Tension member of the over-centre latch that locks a drone's folding arm. Distances run from the axis of its anchor.

- Anchor: an 8 mm cross pin with an M4 thread right through it.
- At 85 mm: the handle's 10 mm cross pin, with a hexagonal hole 5.1 mm across flats. It slides along this part and must not turn on it.
- Beyond that pin, from 89 mm: a spring pack, 5.9 mm long when set, then an M4 lock nut 5 mm high.
- Tension: 1.3 kN whenever the latch is shut, with the springs squeezed by 0.7 mm. On the way there the handle's cam passes dead centre and squeezes them 0.2 mm further.
- Opened, it swings 14 degrees about the anchor and comes to rest against a wall 13 mm from it.
- It drops into a fork slot 7.2 mm wide.
- Wet with pesticide and wash water.
- Yearly need: 80,000.

The stud is a tie rod with a thread at each end and a hexagon between them. At 80,000 a year I head it cold from stainless steel 304 wire: both ends are extruded down, the die forms the hexagon and the threads are rolled. Nothing is cut.

- The first 8 mm are M4 and fill the anchor pin.
- The hexagon is 5 mm across flats and runs from 5 to 86 mm past the anchor's axis. It slides in the handle's pin with 0.1 mm of play, keeps that pin from turning, and stops the stud from rotating while the nut is set. Its corners measure 5.8 mm and pass the 7.2 mm slot. Swung open, it meets the wall with its full section, not with a thread.
- The last 14 mm are M4 again. Spring and nut end at 99.9 mm and the stud at 102 mm, so the nut's locking ring is fully engaged.

The threads decide the strength. Shut, they carry 1,300 N / 8.8 mm² = 148 MPa. At dead centre the springs are squeezed by 0.9 mm instead of 0.7, so the pull rises to about 1,300 N × 0.9 / 0.7 = 1,670 N, or 190 MPa. Even soft 304 yields only at 205 MPa, and the cold-formed stud is harder. The necks are 3.55 mm, the blank size for rolling M4.

The part in CadQuery (millimetres):

```python
"""Latch stud. Locked in the anchor pin; its hexagon holds it while the nut is set, and bears on the stop when it is swung out.
z runs from the stud's end in the anchor pin, 4 mm before the anchor's axis."""

import math
import cadquery as cq

ANCHOR_D = 8
STUD_LENGTH, STUD_HEX, STUD_AF, STUD_BLANK = 106, (ANCHOR_D + 1, 90), 5, 3.55
STUD_THREADS = [(0, ANCHOR_D), (92, STUD_LENGTH)]  # in the anchor pin; under the nut

stud = cq.Workplane("XY").circle(STUD_BLANK / 2).extrude(STUD_LENGTH)
for low, high in STUD_THREADS:
    stud = stud.union(cq.Workplane("XY", origin=(0, 0, low)).circle(4 / 2).extrude(high - low))
stud = stud.union(
    cq.Workplane("XY", origin=(0, 0, STUD_HEX[0]))
    .polygon(6, STUD_AF / math.cos(math.radians(30)))
    .extrude(STUD_HEX[1] - STUD_HEX[0])
)

result = stud
```
